- Closes the side of a round wire guard under a slow ceiling fan that hangs out of reach.
- Uprights: eight ribs at 45 degrees and four hangers, all 6 mm steel wire, leaning outward at 11.3 degrees. From the guard's axis and the centreline of its floor wires, their centres lie 563 mm out at height 0 and 606 mm at height 217.
- The ribs' bends into the floor end 6 mm up.
- Top hoop: 5 mm wire outside the uprights, at height 225.
- Clear gap between neighbouring wires on the side: 85 mm at most.
- It braces the uprights when the floor is pushed up with 100 N.
- Damp, ammonia, hosing.
- One per guard, 1,000 guards a year.

Separate hoops would each need closing. One wire wound as a coil does the same work with two free ends, so I take a single 10.23 m length of 5 mm S235 wire. It is formed on a wire bender, resistance-welded wherever it crosses an upright, and galvanised with the whole guard.

It makes 2.75 turns, falling 76.2 mm a turn from height 217 to 7.5 mm. Along the slope that leaves 73 mm clear between turns. The top starts just under the hoop, and the bottom ends just above the ribs' bends, where the uprights are still straight.

The radius grows with the lean, from 570 mm at the foot to 612 mm at the top. Both ends finish at a rib and run 10 mm past it, which gives the last welds some wire on each side.

Its cost is one quarter of the foot, where the lowest wire stands 65 to 84 mm up.

The part in CadQuery (millimetres):

```python
"""Guard coil."""

from math import cos, radians, sin, sqrt, tan
import cadquery as cq

RIBS = 8
RIB_D = 6
WIRE_D = 5
OVERHANG = 10
STAND_OFF = (RIB_D + WIRE_D) / 2 - 0.25  # crossing wires sink into each other as they are welded
GUARD_R = 563
LEAN = radians(11.3)
WIND_START = 135
COIL_H, COIL_PITCH, COIL_SPANS = 217, 76.2, 22


def cone(h, y=0, off=0):
    """x of the ribs' cone at a height h and a side distance y, or of a wire that stands off it."""
    return sqrt((GUARD_R + h * tan(LEAN) + off / cos(LEAN)) ** 2 - y**2)


def wound_path(level, spans):
    """Arcs from rib to rib; level gives the radius and the height after so many turns."""
    def point(span):
        r, h = level(span / RIBS)
        angle = radians(WIND_START + 360 * span / RIBS)
        return cq.Vector(r * cos(angle), r * sin(angle), h)

    start = point(0) - (point(0.001) - point(0)).normalized() * OVERHANG
    edges = [cq.Edge.makeLine(start, point(0))]
    for span in range(1, spans + 1):
        last = edges[-1]
        edges.append(cq.Edge.makeTangentArc(last.endPoint(), last.tangentAt(1), point(span)))
    end, direction = edges[-1].endPoint(), edges[-1].tangentAt(1)
    edges.append(cq.Edge.makeLine(end, end + direction * OVERHANG))
    return start, edges[0].tangentAt(0), cq.Wire.assembleEdges(edges)


start, direction, COIL_PATH = wound_path(
    lambda turns: (cone(COIL_H - COIL_PITCH * turns, off=STAND_OFF), COIL_H - COIL_PITCH * turns), COIL_SPANS
)

result = (
    cq.Workplane(cq.Plane(origin=start, normal=direction))
    .circle(WIRE_D / 2)
    .sweep(cq.Workplane(obj=COIL_PATH), transition="transformed")
)
```
